We need 2,000,000 front housing halves a year for a pocket inhaler. Take (x, y) from the base's centre and depths forward from the seam.

The rear shell has 1.96 mm sockets at (−11.6, 4.9), (18.6, 4.9), (−24, 38), (−6, 59) and (14.3, 52.1). Its 4 mm wide notches, with ledges 6.4 mm behind the seam, lie at x −6 and 13 in the base, −16 and 13.5 in the top. The pegs in the last two also locate a 1.2 mm chassis web on the seam, through a 1.86 mm hole and a slot as wide.

A 6.6 mm shaft turns at (−24.3, 51.5). The wheel on it ends at depth 9.1 and may carry a gate mark on a vane's end. Foil wraps its upper left side at 7.1 mm radius and must not lift off. The strip's coil, 50 mm across round (3.5, 27.5), has its edge at depth 9.6. Behind it the rear shell's ribs leave 0.25 mm, and in its eye a pillar of that shell ends 0.6 mm behind the seam.

A door with 2.16 mm bores turns at (−18.5, 2.3); fingers lift its nib at (−21.2, 21). The cap's catch, 4.1 mm wide, shows at (0, 67). A lever's cheek, 10 mm in radius, turns round the shaft's axis from depth 11.3 outward. Its latch, 12 mm wide and 1 mm thick, hooks in at (27.4, 50.5), and its 13 mm wide piercer swings in through the top at x 0. The cap's rim lies over the top of the face, down to y 65.5. A printed label goes on the face.

ABS suits a white show face with snap clips, and parting at the seam puts pegs and ribs along the draw. The pegs are 1.8 mm thick and only locate.

Four split clips hold the halves together. Each has two legs 1.2 mm thick with 0.55 mm barbs. Entering a 4 mm notch, each leg bends 0.45 mm over about 5.9 mm, a strain of 1.5 × 1.2 × 0.45 / 5.9² = 2.3 %, which ABS takes once.

Three ribs end at 7.45 mm from the wheel's axis, and with draft at 7.55 mm by their tips, so the foil can lift only 0.45 mm. A boss 0.6 mm high meets the wheel's hub and keeps the gate mark on the vane off the wall. Further ribs guide the coil's edge with 0.25 mm to spare.

With the rear shell's ribs, the strip has 0.5 mm of play. The pillar in the coil's eye keeps a grip from pinching it. If it ended at the seam, 0.6 mm short of the rear shell's pillar, the play would be gone before the two met. So it runs 0.5 mm past the seam; the pillars meet after 0.1 mm and leave the strip 0.4 mm.

Outside, a 0.35 mm recess takes the label, with the gate in a dimple under it. A pip flush with the face would stand 0.35 mm above the recess's floor and lift the label, so the gate's pip ends 0.5 mm below the face, 0.15 mm under the label. The wall inside follows the recess, so it stays even. Shallow finger dishes lie at the cap's catch and the door's nib.

CAD program (FreeCAD, mm):

```python
"""Front shell."""

import FreeCAD as App
import Part
from FreeCAD import Vector
from math import acos, cos, degrees, radians, sin, sqrt, tan

wall = 1.4
gap = 0.25
draft = 0.6
core_draft = 1
lean = tan(radians(draft))
hair = 0.002  # radius at which a drafted inward corner starts
up = Vector(0, 0, 1)
half, step = 13, 11.5  # half thickness; the same where cap and door lap over
right_c, right_r, right_crown, right_corner = Vector(-31.5, 37.5, 0), 65, 32, 4
left_c, left_r, left_corner = Vector(23.4, 37.5, 0), 59, 3
scoop_angle, scoop_r, scoop_deep, scoop_crown = 19, 28, 0.75, 150
saddle_y, saddle_r = 99.6, 33  # the curve on which the cap's rim sits
arch_c, arch_r, arch_from, arch_to, end_slope, end_r = Vector(0, 39.2, 0), 29.5, 36, 109, 19, 1.2
pivot, hub_r, lobe_r = Vector(-24.3, 51.5, 0), 10, 6.2
divider_r, lug_x, lug_y, seam_gap, edge_r = 53, -32.3, 35, 0.3, 0.5
label_deep, label_low, label_top, label_corner = 0.35, 3.6, 59, 4.5
gate_at, pip_d, notch_w, dish_deep = (3, 36), 1.7, 4.6, 0.5
neck, neck_wall, drum_r, bearing_d = 10.95, 1.1, 9.9, 6.8  # between the lever's cheeks
lap, chute_x, chute_top, teeth_z = 0.6, -29.7, 42.5, (3, 5.5, 8)
peg_d = 1.8
peg_long = 3.8
post_d = 2.5
web = 1.2
gate_room, thrust_r = 0.6, 4.2  # room for the gates' vestiges on lever and wheel; the wheel's thrust boss
corner_pegs, arch_peg, pillar_r = [(-11.6, 4.9), (18.6, 4.9), (-24, 38)], (-6, 59), 2.6
clips = [(-6, 2, -1), (13, 2, -1), (-16, 60, 1), (13.5, 60, 1)]  # x, a height inside base or top, and the way out
clip_long, clip_w, clip_t, clip_barb = 6.5, 3.8, 1.2, 0.55
deck_y = 71
socket_l = 12
latch_x = 26.4
latch_t = 1
latch_w = 12
keeper_y = 50.5
strip_w = 15
strip_z = 2.1
foil = 0.2
pocket_deep = 2.5
coil_c = Vector(3.5, 27.5, 0)
guide_r = 27.3
guide_from = 42
nose_r = 8
hold_r = 7.45
door_t = 1.2
door_top = 38
door_foot = -16.3
door_waist = (-20.2, 21)
nib_at = Vector(-21.2, 21, 0)
door_pivot = Vector(-18.5, 2.3, 0)
stub_d = 2
stub_high = 1.05
knuckle_r = 1.7
bead_z = 11.2
bead_y = 66.7
catch_root = 8


def polar(r, angle):
    return Vector(r * cos(radians(angle)), r * sin(radians(angle)), 0)


arch_end = arch_c + polar(arch_r, arch_from)
lid_y = arch_c.y + guide_r + foil / 2
floor_r = guide_r - pocket_deep - 0.5
nose_off = guide_r - nose_r
nose_c = arch_c + polar(nose_off, guide_from)
chassis_pegs = [arch_peg, (nose_c.x, nose_c.y)]
pegs = corner_pegs + chassis_pegs


def radial(centre, points, way=1):
    """Points of a profile for revolving about a centre: radius, then z."""
    return [centre + Vector(way * r, 0, z) for r, z in points]


def block(x0, x1, y0, y1, z0, z1):
    return Part.makeBox(x1 - x0, y1 - y0, z1 - z0, Vector(x0, y0, z0))


def drafted_block(x0, x1, y0, y1, foot, end):
    """A block that narrows with draft from its foot to its end."""
    ends = []
    for z, slim in ((foot, 0), (end, abs(end - foot) * lean)):
        a, b = Vector(x0 + slim, y0 + slim, z), Vector(x1 - slim, y0 + slim, z)
        c, d = Vector(x1 - slim, y1 - slim, z), Vector(x0 + slim, y1 - slim, z)
        ends.append(Part.makePolygon([a, b, c, d, a]))
    return Part.makeLoft(ends, True, True)


def tangent_arc(start, way, end):
    """An arc that leaves its start along a unit vector."""
    chord = end - start
    along = way.dot(chord) / chord.Length
    rise = (way - chord * (along / chord.Length)) * (chord.Length / 2 / (1 + along))
    return Part.Arc(start, start + chord * 0.5 + rise, end).toShape()


def arc(start, middle, end):
    return Part.Arc(start, middle, end).toShape()


def grown(face, by, join=0):
    """A flat face with its edge moved outward; join 0 rounds the corners, 2 keeps them sharp."""
    return face.makeOffset2D(by, join).Faces[0]


def drafted(face, z, height, angle=draft):
    """A prism on a flat face, narrowing upward."""
    foot = grown(face, -hair).OuterWire.translated(up * z)
    end = grown(face, -height * tan(radians(angle))).OuterWire.translated(up * (z + height))
    return Part.makeLoft([foot, end], True, True)


def underside(solid):
    lowest = min(solid.Faces, key=lambda f: f.CenterOfMass.z)
    return Part.Face(lowest.OuterWire)


def end_y(x):
    """Height of the sloping face on which the lever's free end shuts."""
    return arch_end.y + (x - arch_end.x) * tan(radians(end_slope))


def barrel(inset=0):
    """The outer form that shells, lever and door share, or that form less a wall."""
    sides = []
    top = half - inset
    for centre, way, r, crown, corner in (
        (right_c, -1, right_r, right_crown, right_corner),
        (left_c, 1, left_r, left_r, left_corner),
    ):
        reach = sqrt((crown - corner) ** 2 - (half - corner) ** 2)
        flat = r - crown + reach  # where the rounded corner begins
        grow = (crown - inset) / (crown - corner)
        edge_x, edge_z = r - crown + reach * grow, (half - corner) * grow
        a, b, c, d, e, f, g = radial(
            centre,
            [
                (0, -top),
                (flat, -top),
                (edge_x, -edge_z),
                (r - inset, 0),
                (edge_x, edge_z),
                (flat, top),
                (0, top),
            ],
            way,
        )
        out = Vector(way, 0, 0)
        profile = Part.Wire(
            [Part.LineSegment(a, b).toShape(), tangent_arc(b, out, c), arc(c, d, e), tangent_arc(f, out, e)]
            + Part.makePolygon([f, g, a]).Edges
        )
        sides.append(Part.Face(profile).revolve(centre, up, 360))
    form = sides[0].common(sides[1])
    # thumb scoop
    centre = right_c + polar(right_r - scoop_deep + scoop_r, scoop_angle)
    high = 1.5 * half
    rim_x = scoop_r + scoop_crown - sqrt((scoop_crown - inset) ** 2 - high**2)
    a, b, c, d, e = radial(centre, [(0, -high), (rim_x, -high), (scoop_r + inset, 0), (rim_x, high), (0, high)])
    profile = Part.Wire([Part.LineSegment(a, b).toShape(), arc(b, c, d)] + Part.makePolygon([d, e, a]).Edges)
    scoop = Part.Face(profile).revolve(centre, up, 360)
    return form.cut(scoop)


def saddle(grow=0):
    """All that lies above the cap's seat."""
    return Part.makeTorus(saddle_y, saddle_r + grow, Vector(0, 0, 0), Vector(1, 0, 0))


def outline(inset=0):
    """The housing along its seam; the barrel trims it left and right."""
    arch_left = arch_c + polar(arch_r, arch_to)
    far_left, foot = arch_left + polar(40, arch_to + 90), door_foot + 0.1
    divider_top = Vector(left_c.x - sqrt(divider_r**2 - (left_c.y - lug_y) ** 2), lug_y, 0)
    divider_low = Vector(foot, left_c.y - sqrt(divider_r**2 - (left_c.x - foot) ** 2), 0)
    # centre of the fillet between the sloping end and the arch
    rise = arch_r * sin(radians(arch_from - end_slope)) + end_r
    to_fillet = polar(sqrt((arch_r + end_r) ** 2 - rise**2), end_slope) + polar(rise, end_slope + 90)
    fillet_from = arch_c + to_fillet - polar(end_r, end_slope + 90)
    fillet_to = arch_c + to_fillet * (arch_r / (arch_r + end_r))
    base = Part.makePolygon(
        [divider_low, Vector(foot, 0, 0), Vector(45, 0, 0), Vector(45, end_y(45), 0), fillet_from]
    )
    lug = Part.makePolygon(
        [
            arch_left,
            far_left,
            Vector(far_left.x, door_top, 0),
            Vector(lug_x, door_top, 0),
            Vector(lug_x, lug_y, 0),
            divider_top,
        ]
    )
    edges = base.Edges
    edges.append(tangent_arc(fillet_from, polar(-1, end_slope), fillet_to))
    edges.append(arc(fillet_to, arch_c + polar(arch_r, 80), arch_left))
    edges += lug.Edges
    edges.append(arc(divider_top, left_c + polar(divider_r, 200), divider_low))
    shape = Part.Face(Part.Wire(edges))
    if inset:
        shape = grown(shape, -inset)
    return shape


def cheek_zone(grow=0):
    """Where the shells are recessed for the lever's cheeks: round the hub, then back round a lobe."""
    r, to_arch = hub_r + gap, arch_c - pivot
    a, b, d = r + lobe_r, arch_r - lobe_r, to_arch.Length
    turn = degrees(acos((a * a + d * d - b * b) / (2 * a * d)) - to_arch.getAngle(Vector(1, 0, 0)))
    lobe_c = pivot + polar(a, turn)
    lobe_top = lobe_c + polar(lobe_r, arch_to + 6)
    run_out = lobe_top + polar(2.4, arch_to - 84)
    start, hub_end = pivot - Vector(0, r, 0), pivot + polar(r, turn)
    rest = Part.makePolygon(
        [lobe_top, run_out, Vector(run_out.x, 80, 0), Vector(-50, 80, 0), Vector(-50, start.y, 0), start]
    )
    shape = Part.Face(
        Part.Wire(
            [arc(start, pivot + polar(r, -30), hub_end), arc(hub_end, lobe_c + polar(lobe_r, 160), lobe_top)]
            + rest.Edges
        )
    )
    if grow:
        shape = grown(shape, grow, 2)
    return shape


def door_zone(grow=0):
    """Where the shells are recessed for the door's flanks."""
    low, high = Vector(door_foot, -3, 0), Vector(lug_x + 0.3, door_top, 0)
    rest = Part.makePolygon([high, Vector(-45, door_top, 0), Vector(-45, -3, 0), low])
    shape = Part.Face(Part.Wire([arc(low, Vector(*door_waist, 0), high)] + rest.Edges))
    if grow:
        shape = grown(shape, grow, 2)
    return shape


def label_shape():
    by_hub = [pivot + polar(hub_r + 2.8, angle) for angle in (0, -26, -52)]
    corners = [
        Vector(-21.2, 37.4, 0),
        Vector(-9.5, label_low, 0),
        Vector(17.2, label_low, 0),
        Vector(17.8, label_top, 0),
        Vector(by_hub[0].x, label_top, 0),
    ]
    widest = Vector(27.8, right_c.y, 0)
    edges = [
        arc(*by_hub),
        Part.LineSegment(by_hub[2], corners[0]).toShape(),
        arc(corners[0], Vector(-13.2, 22, 0), corners[1]),
        Part.LineSegment(corners[1], corners[2]).toShape(),
        tangent_arc(widest, Vector(0, -1, 0), corners[2]),
        tangent_arc(widest, Vector(0, 1, 0), corners[3]),
        Part.LineSegment(corners[3], corners[4]).toShape(),
        Part.LineSegment(corners[4], by_hub[0]).toShape(),
    ]
    plate = Part.Face(Part.Wire(edges)).extrude(up)
    sharp = [min(plate.Edges, key=lambda e: (e.CenterOfMass - c - up * 0.5).Length) for c in corners]
    return underside(plate.makeFillet(label_corner, sharp))


def plan(inset=0):
    """The outline, with the chute where there is room inside."""
    shape = outline(inset)
    if inset > wall / 2:  # chute for the spent strip
        chute = block(chute_x - 15, chute_x, lug_y - 0.2, chute_top, 0, 1)
        shape = underside(shape.extrude(up).fuse(chute).removeSplitter())
    return shape


def housing(inset=0):
    """One half of the housing as a solid, from the seam up; with an inset, the room in it."""
    form = drafted(plan(inset), 0, half + 1, core_draft if inset else draft).common(barrel(inset))
    form = form.fuse(Part.makeCone(drum_r - inset, drum_r - inset - step * lean, step, pivot)).removeSplitter()
    cheeks = cheek_zone(inset).extrude(up * 5).translated(up * (neck - inset * neck_wall / wall))
    door = door_zone(inset).extrude(up * 5).translated(up * (step - inset))
    # ledge for the cap's rim
    ledge = saddle(inset).common(block(-20, 20, 55, 80, step - inset, 20))
    form = form.cut(cheeks).cut(door).cut(ledge).removeSplitter()
    if not inset:
        base_edges = [
            e
            for e in form.Edges
            if e.BoundBox.YMax < 0.2 and e.CenterOfMass.z > 1 and e.CenterOfMass.x > door_foot + 1
        ]
        form = form.makeFillet(edge_r, base_edges)
    return form


def seam(inset):
    """The housing's section at the seam."""
    slab = plan(inset).extrude(up).common(barrel(inset))
    slab = slab.fuse(Part.makeCylinder(drum_r - inset, 1, pivot))
    return underside(slab.removeSplitter())


def shell_windows():
    """Openings for the piercer and the lever's latch, and for the cap's catch."""
    # the piercer swings in from the left
    x, y, long = -0.65, lid_y + 1.4, socket_l + 3.7
    piercer = drafted_block(x - long / 2, x + long / 2, y - 3, y + 3, -2, step - wall - 0.3)
    # with room for the latch to bend
    x, y, long = latch_x + gap, end_y(latch_x), latch_t + 2
    latch = drafted_block(x - long / 2, x + long / 2, y - 2.5, y + 2.5, -2, latch_w / 2 + 0.4)
    catch = block(-notch_w / 2, notch_w / 2, arch_c.y + floor_r - 1.5, deck_y, 9, half - wall)
    return [piercer, latch, catch]


def tear_notches():
    """Scallops that leave bevelled teeth on the edge over the door"""
    return [Part.makeCone(0.6, 1.2, 3.2, Vector(lug_x - 0.5, door_top, z), Vector(-1, 0, 0)) for z in teeth_z]


def inside_clips():
    """All that lies inward of the clips, with draft."""
    return drafted(outline(wall - 0.2), -10, 11)


def hollow():
    """The room in the shell, less the ribs and posts that stand in it."""
    floor = half - 1
    room = housing(wall).fuse(drafted(seam(wall - 0.08), -1, 1 + seam_gap + 0.01, 1))
    # the wall stays even under the label
    room = room.cut(label_shape().extrude(up).translated(up * (half - wall - label_deep)))
    # ribs that guide the coil's edge
    inner = pillar_r - 0.4
    rib = drafted_block(inner, inner + 19, -0.525, 0.525, floor, strip_w / 2 + gap + strip_z)
    for i in range(6):
        room = room.cut(rib.rotated(Vector(0, 0, 0), up, 15 + 60 * i).translated(coil_c))
    # pillar in the coil's eye, against a grip that would pinch the strip; it ends 0.1 mm short of the rear shell's
    past_seam = 0.5
    eye_r, long, eye = pillar_r - 1.15, floor + past_seam, coil_c - up * past_seam
    room = room.cut(
        Part.makeCone(pillar_r - long * lean, pillar_r, long, eye).cut(
            Part.makeCone(eye_r + long * lean, eye_r, long, eye)
        )
    )
    # ribs that keep the strip on the vanes
    rib = drafted_block(hold_r, hold_r + 1.9, -0.55, 0.55, neck - 0.5, 0.5)
    for angle in (105, 140, 175):
        room = room.cut(rib.rotated(Vector(0, 0, 0), up, angle).translated(pivot))
    # thrust boss: it keeps the gate on a vane's end off the wall
    room = room.cut(
        Part.makeCone(thrust_r, thrust_r + 0.2, neck_wall, pivot + up * (neck - neck_wall - gate_room))
    )
    # keeper for the latch; wall between coil and spent strip
    x, y = latch_x + latch_t + 0.02, keeper_y - 0.1
    room = room.cut(drafted_block(x, x + 6, y, y + 1.25, floor, -0.8))
    room = room.cut(drafted_block(chute_x + 0.2, chute_x + 1.4, lug_y + 0.5, chute_top, floor, -0.8))
    # rib that keeps the chassis from tilting
    x, y = catch_root + 1.2, arch_c.y + floor_r - 1.4
    room = room.cut(drafted_block(x - 0.525, x + 0.525, y - 1.8, y + 1.8, floor, bead_z))
    for x, y in pegs:
        room = room.cut(Part.makeCone(post_d / 2, post_d / 2 + step * lean, step, Vector(x, y, web / 2)))
    return room


def shell():
    """The shell with its openings, built with the outside upward."""
    # the door's knuckle
    arm_w = 2.2
    knuckle = (
        Part.makeCone(knuckle_r, knuckle_r - step * lean, step)
        .fuse(drafted_block(0, 2.8, -arm_w / 2, arm_w / 2, 0, step))
        .removeSplitter()
        .rotated(Vector(0, 0, 0), up, 38)
        .translated(door_pivot)
        .common(barrel(door_t + 0.35))
    )
    piece = housing().fuse(knuckle)
    # lapped seam with a shadow gap
    piece = piece.cut(block(-50, 50, -10, 90, -1, seam_gap)).fuse(
        seam(lap + 0.05).extrude(up * (lap + seam_gap + 0.2)).translated(up * -lap)
    )
    piece = piece.cut(hollow())
    for opening in shell_windows() + tear_notches():
        piece = piece.cut(opening)
    piece = piece.cut(Part.makeCylinder(bearing_d / 2, half, pivot))
    # journal on which the door turns, bevelled on the side from which the door clicks on
    bevel_x, bevel_z = door_pivot.x - stub_d / 2, step + 0.25
    a = Vector(bevel_x - 1, -10, bevel_z - 0.8)
    b = Vector(bevel_x + 3, -10, bevel_z + 2.4)
    c = Vector(bevel_x - 1, -10, bevel_z + 2.4)
    bevel = Part.Face(Part.makePolygon([a, b, c, a])).extrude(Vector(0, 20, 0))
    journal = Part.makeCylinder(stub_d / 2, 1 + stub_high, door_pivot + up * (step - 1)).cut(bevel)
    piece = piece.fuse(journal)
    # recess for the label, with sloping sides
    label = label_shape()
    wide = grown(label, (label_deep + 0.1) * tan(radians(35)), 2)
    recess = Part.makeLoft(
        [
            label.OuterWire.translated(up * (half - label_deep)),
            wide.OuterWire.translated(up * (half + 0.1)),
        ],
        True,
        True,
    )
    return piece.cut(recess)


piece = shell()

# finger dishes under the cap and at the door
for x, y, r in ((0, bead_y + 0.8, 7.3), (nib_at.x, nib_at.y + 1, 5.5)):
    ball = (r * r + dish_deep**2) / (2 * dish_deep)
    piece = piece.cut(Part.makeSphere(ball, Vector(x, y, half + ball - dish_deep), Vector(0, 1, 0)))

# pad that takes up the door's side play
piece = piece.fuse(Part.makeCylinder(1.2, 0.17, Vector(nib_at.x - 1.2, nib_at.y, step)))

# gate: a pad inside, a stepped dimple and a pip outside, which ends 0.15 mm under the label
piece = piece.fuse(Part.makeCone(3.5, 4.5, 0.3, Vector(*gate_at, half - wall - label_deep - 0.15)))
gate_top = Vector(*gate_at, half)
steps = [(0, 0), (0, -0.8), (2.3, -0.8), (2.4, -0.55), (3.1, -0.55), (3.8, -label_deep), (3.8, 0), (0, 0)]
dimple = Part.Face(Part.makePolygon(radial(gate_top, steps))).revolve(gate_top, up, 360)
piece = piece.cut(dimple).fuse(Part.makeCone(pip_d / 2 + 0.2, pip_d / 2, 0.5, Vector(*gate_at, half - 1)))

# locating pegs
peg = Part.makeCone(peg_d / 2 - peg_long * lean, peg_d / 2, peg_long)
peg = peg.makeChamfer(0.3, [min(peg.Edges, key=lambda e: e.CenterOfMass.z)])
for x, y in pegs:
    piece = piece.fuse(peg.translated(Vector(x, y, web / 2 - peg_long)))

# split clips in base and top
w, tip = clip_w / 2, clip_long + 1.8
prong = [
    (w - clip_t, -0.8),
    (w, -0.8),
    (w, clip_long),
    (w + clip_barb, clip_long),
    (w + clip_barb, clip_long + 0.3),
    (w - 0.3, tip),
    (w - clip_t, tip),
]
prongs = []
for x, y, way in clips:
    for side in (1, -1):
        points = [Vector(x + side * u, y, -v) for u, v in prong]
        prongs.append(Part.Face(Part.makePolygon(points + points[:1])).extrude(Vector(0, way * 8, 0)))
prongs = Part.makeCompound(prongs)
prongs = prongs.common(outline(0.1).extrude(up * 20).translated(up * -10)).cut(inside_clips())

result = piece.fuse(prongs).removeSplitter()
Part.show(result)
```
